This piece closes the top of a six-sided electrics cabinet under the moving cockpit of an indoor simulator and shows three light bars; 100 are needed a year. From the cabinet's axis, three top edges lie 360 mm away, one of them to the rear, and the three between them 446 mm away; M4 nuts wait in the flanges 15 mm inside each edge, 200 mm to each side of its middle on the nearer edges and 100 mm on the farther ones. The bars are 52 x 300 mm, run fore-and-aft at 100 mm pitch with their middles 100 mm behind the axis, and are lit from below by trays 82 mm wide over their lips; the lid carries only these, must be earthed, and must lift off for service.

Nothing stands on the lid, so a flat plate of 1.9 mm DC01 sheet will do. It rests on the cabinet's flanges all round and needs no folds of its own. It is laser cut and powder coated.

The outline stays 2 mm inside the cabinet's top edges, at 358 and 444 mm from the axis, so that it can't overhang where hands pass. The corners are rounded to 6 mm. Twelve 4.5 mm holes meet the M4 nuts, two to each side.

Each light window is 28 x 280 mm. Under a 52 x 300 mm bar that leaves a border of 12 mm along the sides and 10 mm at the ends for glue, and the bar covers the cut edge. At 100 mm pitch the trays below keep 18 mm between their lips. A 4 mm hole takes a pressed stud for the earth wire. The coat insulates, so the hole and the underside round it are masked, and the wire's lug lies on bare steel.

CAD program (OpenSCAD, mm):

```openscad
// Lid.

$fn = 96;

SHEET = 1.9;
STUD_D = 4;
CLEAR_4 = 4.5;
SIN60 = sin(60);
// directions of the lid's short sides and of its long sides
ARMS = [210, 330, 90];
NODES = [270, 30, 150];
CABINET_LONG = 440;
CABINET_SHORT = 526;
INSET = 80;
LID_SCREW_IN = 15;
LID_SCREW_X_LONG = 200;
LID_SCREW_X_SHORT = 100;
LIGHT_BAR = [52, 300];
BAR_PITCH = 100;
BAR_Y = -100;
LID_EARTH = [180, -150];

// The point r out along the direction turn, and w to the left of it.
function polar(r, w, turn) =
    [r * cos(turn) - w * sin(turn), r * sin(turn) + w * cos(turn)];

// Corners of a three-fold hexagon, from the distances of its long and its short sides from the axis.
function hexagon(long, short) =
    let (half = (long - short / 2) / SIN60)
    [for (a = ARMS, s = [-1, 1]) polar(short, s * half, a)];

LID_SCREWS = [
    for (side = [[NODES, CABINET_LONG, LID_SCREW_X_LONG],
                 [ARMS, CABINET_SHORT, LID_SCREW_X_SHORT]],
         turn = side[0], s = [-1, 1])
        polar(side[1] - INSET - LID_SCREW_IN, s * side[2], turn)
];

module rounded_rectangle(size, r) {
    offset(r = r)
        square([size[0] - 2 * r, size[1] - 2 * r], center = true);
}

module flat() {
    difference() {
        offset(r = 6) offset(delta = -6)
            polygon(hexagon(CABINET_LONG - INSET - 2, CABINET_SHORT - INSET - 2));
        for (p = LID_SCREWS)
            translate(p) circle(d = CLEAR_4);
        translate(LID_EARTH) circle(d = STUD_D);
        for (i = [-1, 0, 1])
            translate([i * BAR_PITCH, BAR_Y])
                rounded_rectangle([LIGHT_BAR[0] - 24, LIGHT_BAR[1] - 20], 3);
    }
}

linear_extrude(height = SHEET) flat();
```
